One end of a camera head's drum, 154 mm across with a 132 mm opening and six M3 threads on a 142 mm circle, must be closed by a part that also carries the tilt shaft and its drive. The shaft runs on the drum's axis in a 20 x 37 x 9 mm bearing, whose outer ring slides in, behind a 20 x 35 x 7 mm seal; the worm wheel's mid-plane lies 28 mm inside the drum's end face, with its hub reaching back to 16 mm. With u along the worm and v towards it, both from the shaft's axis, two of the drum's threads lie on the u axis. The worm's frame has its foot 25 mm out from the wheel's mid-plane, cut away to a radius of 28.4 mm round the shaft's axis; it is held by M4 screws at (±14, 36) and (0, 47) and must slide 0.4 mm along v, a sensor by M3 at (±6, -37), and two 4 mm pins at (±23, 5) stop the shaft against 4 N m; outside, a housing turns 9 mm beyond the drum's end face, and 200 are needed a year.

Everything here is round about one axis, so I turn it from 6061 bar. The spigot that centres it in the drum and the bearing seat are cut in one chucking, which keeps the shaft true to the drum.

The flange is 6 mm thick and flush with the drum. A 3 mm spigot enters the opening with 0.06 mm clearance all round. A 56 mm hub carries on to 15 mm inside the drum's face, 1 mm short of the wheel. It gives the bearing 9.5 mm of wall, and its end takes the stop pins, 10 mm deep. At 4 N m a pin sees about 170 N.

With a housing turning 3 mm away, no screw head may stand proud. Drum and sensor screws are countersunk. The worm frame's screws need play, so they get 5 mm holes with 9 mm counterbores, 2.5 mm deep, in which an M4 button head can shift with the frame. The outside is painted.

The part in build123d (millimetres):

```python
"""Drive cap. z = 0 is the drum's end face, z points outward; u runs along -y and v along -x."""

import math
from functools import cache
from build123d import *

def sin(angle):
    return math.sin(math.radians(angle))


def cos(angle):
    return math.cos(math.radians(angle))


def ring(radius, count, start=0, x=0, y=0):
    return [(x + radius * cos(start + 360 * k / count), y + radius * sin(start + 360 * k / count)) for k in range(count)]


CLEAR = {1.6: 1.8, 3: 3.4, 4: 4.5, 5: 5.5, 6: 6.6, 8: 8.4, 10: 10.5}
LEAD_IN = 0.5
PIN_SEAT = 3.98  # reamed under size for a 4 m6 dowel
DRUM_R = 77
OPENING_R = 66
DRUM_HOLES = ring(71, 6, 30)
CAP_T, CAP_SPIGOT = 6, 3
DRIVE_H, PILOT_R, PILOT_H = 25, 28, 12
MESH_HOLE = 5
MESH_RECESS = (9, 2.5)
BRACKET_HOLES = [(-14, 36), (14, 36), (0, 47)]
SENSOR_HOLES = [(-6, -37), (6, -37)]
STOP_PINS = [(side * 23.5 * cos(12), 23.5 * sin(12)) for side in (-1, 1)]
HUB_END = -CAP_SPIGOT - PILOT_H
TILT_CAP = [(18.5, HUB_END, LEAD_IN), (PILOT_R, HUB_END, LEAD_IN), (PILOT_R, -CAP_SPIGOT), (OPENING_R - 0.06, -CAP_SPIGOT, LEAD_IN), (OPENING_R - 0.06, 0), (DRUM_R, 0), (DRUM_R, CAP_T, 1), (17.5, CAP_T, LEAD_IN),
            (17.5, CAP_T - 7), (15.5, CAP_T - 7), (15.5, HUB_END + 9), (18.5, HUB_END + 9)]  # a 6904 bearing inside, a 20 x 35 x 7 seal outside
UP = (0, 0, 1)
DOWN = (0, 0, -1)
FORE = (1, 0, 0)
LEFT = (0, 1, 0)
RIGHT = (0, -1, 0)
HANGING = (Align.CENTER, Align.CENTER, Align.MAX)


def on(point, out=UP, x=None):
    """A place on a face, with its z axis pointing out of the work."""
    return Location(Plane(point, x_dir=x or (FORE if abs(out[0]) < 0.9 else LEFT), z_dir=out))


def spots(points, z=0, out=UP):
    return [on((x, y, z), out) for x, y in points]


def within(frame, places):
    return [frame * place for place in places]


def outline(corners):
    """A polygon; a corner's third number is its radius."""
    with BuildSketch() as shape:
        Polygon(*[corner[:2] for corner in corners], align=None)
        for x, y, *radius in corners:
            if radius and radius[0] > 0:
                fillet(shape.vertices().sort_by_distance((x, y, 0))[0], radius[0])
    return shape.sketch


def chamfered(corners):
    points = []
    for before, (r, z, *size), after in zip([corners[-1], *corners], corners, [*corners[1:], corners[0]]):
        here = Vector(r, z)
        points += [tuple(here + (Vector(other[:2]) - here).normalized() * size[0])[:2] for other in (before, after)] if size else [(r, z)]
    return points


def half_section(corners):
    return Plane.XZ * outline(chamfered(corners))


def drilled(diameter, places, depth):
    with Locations(*places):
        Cylinder(diameter / 2, depth, align=HANGING, mode=Mode.SUBTRACT)


def sunk(size, places, depth):
    """Clearance holes countersunk for ISO 10642."""
    drilled(CLEAR[size], places, depth)
    with Locations(*places):
        Cone(0.24 * size, 1.14 * size, 0.9 * size, align=HANGING, mode=Mode.SUBTRACT)


CAP_DRIVE_FRAME = Location(Plane((0, 0, -CAP_SPIGOT - DRIVE_H), x_dir=RIGHT, z_dir=DOWN))
CAP_BRACKET_HOLES, CAP_SENSOR_HOLES = [within(CAP_DRIVE_FRAME, spots(points, -DRIVE_H - CAP_SPIGOT - CAP_T, DOWN)) for points in (BRACKET_HOLES, SENSOR_HOLES)]
CAP_STOP_PINS = within(CAP_DRIVE_FRAME, spots(STOP_PINS, PILOT_H - DRIVE_H))


@cache
def make_drive_cap():
    with BuildPart() as cap:
        revolve(half_section(TILT_CAP), Axis.Z)
        sunk(3, spots(DRUM_HOLES, CAP_T) + CAP_SENSOR_HOLES, CAP_T + CAP_SPIGOT)
        drilled(MESH_HOLE, CAP_BRACKET_HOLES, CAP_T + CAP_SPIGOT)
        drilled(MESH_RECESS[0], CAP_BRACKET_HOLES, MESH_RECESS[1])
        drilled(PIN_SEAT, CAP_STOP_PINS, 10)
    return cap.part


result = make_drive_cap()
```
